The torch stand of a welding positioner hangs on a horizontal arm, a 40 × 40 mm steel tube whose far end is welded shut. This plate joins the arm to the machine's tilting cradle. Take the tube's centreline as datum.

The tube is welded square to the plate's outer face. The cradle's wall is flat from 23 mm below to 25 mm above the datum, and its top edge is at 35 mm. It has four M8 threads, 62 mm to each side, at 10 mm below and 19 mm above. The joint must come apart, because the stand is an option.

As the cradle goes from level to upright, the bending moment on the joint reverses; allow 20 N m in the worse direction. One per machine, 600 a year, in a dusty welding shop.

This is a flat plate with five holes, so it is laser-cut from S235, which welds to the tube.

Thickness follows from the upright case. The plate pivots on the top of the flat wall, 35 mm above the lower screws, so they share 20 / 0.035 = 570 N, about 285 N each. Each screw is 42 mm outside the tube's side, which makes 12 N m. On half the plate's height, 7.94 mm plate sees about 40 MPa. A 3 mm plate would see about 280 MPa, above the steel's yield of 235 MPa.

The plate is 150 mm wide and 57 mm high with 4 mm corner radii, which leaves 13 mm from the screw centres to the side edges. The four screw holes are 9 mm. A fifth hole on the tube's centreline vents the tube, which would otherwise be sealed during welding.

The model, in FreeCAD:

```python
"""Bracket plate, drawn flat: y is the height above the bench, with the tube's centreline at y = 310. The tube is welded to the face at z = 0."""

import FreeCAD as App
import Part
from FreeCAD import Vector

PLATE_8 = 7.94
CLEAR = {3: 3.4, 4: 4.5, 5: 5.5, 6: 6.6, 8: 9}
STAND_HOLES = [(x, z) for x in (-62, 62) for z in (300, 329)]
BRACKET_Z = 310
BRACKET_PLATE = (150, 284, 341)
CORNER_RADIUS = 4

width, low, high = BRACKET_PLATE
plate = Part.makeBox(width, high - low, PLATE_8, Vector(-width / 2, low, 0))
corners = [e for e in plate.Edges if abs(e.BoundBox.ZLength - PLATE_8) < 0.01]
plate = plate.makeFillet(CORNER_RADIUS, corners)

holes = [Part.makeCylinder(CLEAR[8] / 2, PLATE_8 + 2, Vector(x, y, -1))
         for x, y in STAND_HOLES + [(0, BRACKET_Z)]]  # the middle hole vents the tube

result = plate.cut(holes)
Part.show(result)
```
